This gear sits on the nose of an engine's crankshaft and drives everything that must not stop: camshaft, oil pump and, through an idler, the water pump.

Datum is the shaft's shoulder.
- Seat 80 diameter, with a keyseat 12 wide, 5 deep and 25 long, its middle 15 in front of the shoulder.
- Camshaft 216 away, at exactly half speed.
- Idler and oil pump each 168 away, at three quarters of crank speed.
- Inner face of the cover 41 in front of the shoulder.

The mating gears will be cut to your tooth size and width. One tooth must stand in line with the key, as the cam is timed from there.

The gear passes on 80 N m at 1800 rpm, in splashed oil. The hardest mesh carries 520 N. We build 150 engines a year.

Half speed at 216 mm fixes the pitch circle at 144. Module 3 divides it into 48 teeth and gives whole numbers for the others, 96 and 64. At 30 wide the hardest mesh bends a tooth with 520 / (30 × 3 × 0.4) = 14 MPa, so wear decides the material and not strength. Hence 16MnCr5, hobbed and case-hardened. Each tooth is cut 0.25 thin for backlash.

The bore is 0.08 under the shaft, and the gear is shrunk on at about 140 K above the shaft's temperature. If the grip ever slipped, the key would take 80 / 0.04 = 2 kN, or 51 MPa on its straight flank. The keyway lies under a tooth, with 25 mm of steel between it and the root circle. The gear is small enough to stay solid.

The model, in build123d:

```python
"""Crank gear.

X runs rearward along the crank axis from the middle of the engine's block, so the shaft's shoulder lies at X = -580 and the cover in front of it at X = -621.
"""

from dataclasses import dataclass
from math import acos, cos, degrees, pi, radians, sin, tan
from build123d import *

X, Y, Z = (1, 0, 0), (0, 1, 0), (0, 0, 1)
ADD = Mode.ADD
CUT = Mode.SUBTRACT
SIDES = (-1, 1)
O = (0, 0)
PRESS = 0.04
KEYS = {8: (7, 4, 3.3), 12: (8, 5, 3.3), 20: (12, 7.5, 4.9), 28: (16, 10, 6.4)}


def polar(r, angle, centre=O):
    return centre[0] + r * cos(radians(angle)), centre[1] + r * sin(radians(angle))


def circle_of(d, count, start=0, centre=O):
    return [polar(d / 2, start + 360 * k / count, centre) for k in range(count)]


def about(middle, half):
    return middle - half, middle + half


def spaced(first, last, count):
    return [first + (last - first) * k / (count - 1) for k in range(count)]


NOSE_D = 80
MODULE, GEAR_X = 3, (-610, -580)
CRANK_TEETH, CAM_TEETH, IDLER_TEETH, PINION_TEETH = 48, 96, 64, 32
GEAR_SHAFT_D = 25
CAM_NOSE_D = 40
IDLER_BUSH_D = 55
RING_MODULE = 4
RING_TEETH = 118
RING_SEAT_D = 440
RING_W = 20
RING_X = 630
BACKLASH, GEARS = 0.25, {
    "Crank gear": dict(count=CRANK_TEETH, hole=NOSE_D - 2 * PRESS, key=12),
    "Cam gear": dict(count=CAM_TEETH, hole=CAM_NOSE_D, key=12, windows=True),
    "Idler gear": dict(count=IDLER_TEETH, hole=IDLER_BUSH_D - PRESS, windows=True),
    "Oil pump gear": dict(count=IDLER_TEETH, hole=GEAR_SHAFT_D - PRESS, key=8, windows=True),
    "Accessory gear": dict(count=PINION_TEETH, hole=GEAR_SHAFT_D - PRESS, key=8),
    "Ring gear": dict(count=RING_TEETH, hole=RING_SEAT_D, module=RING_MODULE, span=(RING_X, RING_X + RING_W)),
}


def station(axis, at):
    return {X: Plane.YZ.offset(at), Y: Plane.XZ.offset(-at), Z: Plane.XY.offset(at)}[axis]


def point(axis, at, centre):
    u, v = centre
    return (at, u, v) if axis[0] else (u, at, v) if axis[1] else (u, v, at)


def outline(corners):
    """A sketch through corners (u, v) or (u, v, radius)."""
    face = Face(Wire.make_polygon([c[:2] for c in corners]))
    for u, v, radius in (c for c in corners if len(c) > 2 and c[2]):
        face = face.fillet_2d(radius, [face.vertices().sort_by_distance((u, v, 0))[0]])
    return face if face.normal_at().Z > 0 else -face


def rect(us, vs, r=0):
    return outline([(us[0], vs[0], r), (us[1], vs[0], r), (us[1], vs[1], r), (us[0], vs[1], r)])


def disc(d, centre=O):
    return Face(Wire.make_circle(d / 2, Plane((*centre, 0))))


def teeth(module, count, backlash=BACKLASH):
    """Involute teeth of 20 degrees, the first on the sketch's u axis."""
    pitch = module * count / 2
    base, root, tip = pitch * cos(radians(20)), pitch - 1.25 * module, pitch + module
    involute = lambda r: tan(acos(base / r)) - acos(base / r)
    half = lambda r: degrees((pi * module / 2 - backlash) / (2 * pitch) + involute(pitch) - involute(max(r, base)))
    radii, edges = spaced(max(root, base), tip, 4), []
    for k in range(count):
        at, following = 360 * k / count, 360 * (k + 1) / count
        for side in SIDES:
            edges.append(Edge.make_spline([Vector(polar(r, at + side * half(r))) for r in radii]))
            if root < base:
                edges.append(Edge.make_line(polar(root, at + side * half(base)), polar(base, at + side * half(base))))
        edges.append(Edge.make_three_point_arc(polar(tip, at - half(tip)), polar(tip, at), polar(tip, at + half(tip))))
        edges.append(Edge.make_three_point_arc(polar(root, at + half(root)), polar(root, (at + following) / 2), polar(root, following - half(root))))
    face = Face(Wire.combine(edges)[0])
    return face if face.normal_at().Z > 0 else -face


def pad(axis, span, *sketches, mode=ADD):
    """Extrudes the sketches along the axis over one span (from, to), or over each of a list."""
    spans = span if isinstance(span, list) else [span]
    extrude([station(axis, min(s)) * face for s in spans for sketch in sketches for face in sketch.faces()], abs(spans[0][1] - spans[0][0]), dir=axis, mode=mode)


def pocket(axis, span, *sketches):
    pad(axis, span, *sketches, mode=CUT)


def keyway(span, d, width):
    pocket(X, span, rect((0, d / 2 + KEYS[width][2]), about(0, width / 2)))


def boss(axis, span, d, *centres, mode=ADD):
    pad(axis, span, *(disc(d, c) for c in centres or [O]), mode=mode)


def bore(axis, span, d, *centres):
    boss(axis, span, d, *centres, mode=CUT)


@dataclass
class Holes:
    """Round holes of one size, each a line from mouth to floor. They are drilled, fitted (reamed or bored), sunk (with a flat floor) or tapped."""
    d: float
    lines: list
    how: str = "drilled"
    pitch: float = 0


def drilled(axis, span, d, *centres, how="drilled", pitch=0):
    return Holes(d, [(point(axis, span[0], c), point(axis, span[1], c)) for c in centres or [O]], how, pitch)


def sunk(axis, span, d, *centres):
    return drilled(axis, span, d, *centres, how="sunk")


def machine(table):
    lines = [(h.d, Vector(mouth), Vector(floor)) for h in table.values() for mouth, floor in h.lines]
    add([Solid.make_cylinder(d / 2, (floor - mouth).length, Plane(mouth, z_dir=floor - mouth)) for d, mouth, floor in lines], mode=CUT)


def gear_windows(count):
    return {"windows": sunk(X, GEAR_X, round(MODULE * count / 5), *circle_of(round(0.55 * MODULE * count), 4, 45))}


def spur_gear(count, hole, key=0, module=MODULE, span=GEAR_X, windows=False):
    with BuildPart() as p:
        pad(X, span, teeth(module, count))
        bore(X, span, hole)
        if key:
            keyway(span, round(hole), key)
        if windows:
            machine(gear_windows(count))
    return p.part


result = spur_gear(**GEARS['Crank gear'])
```
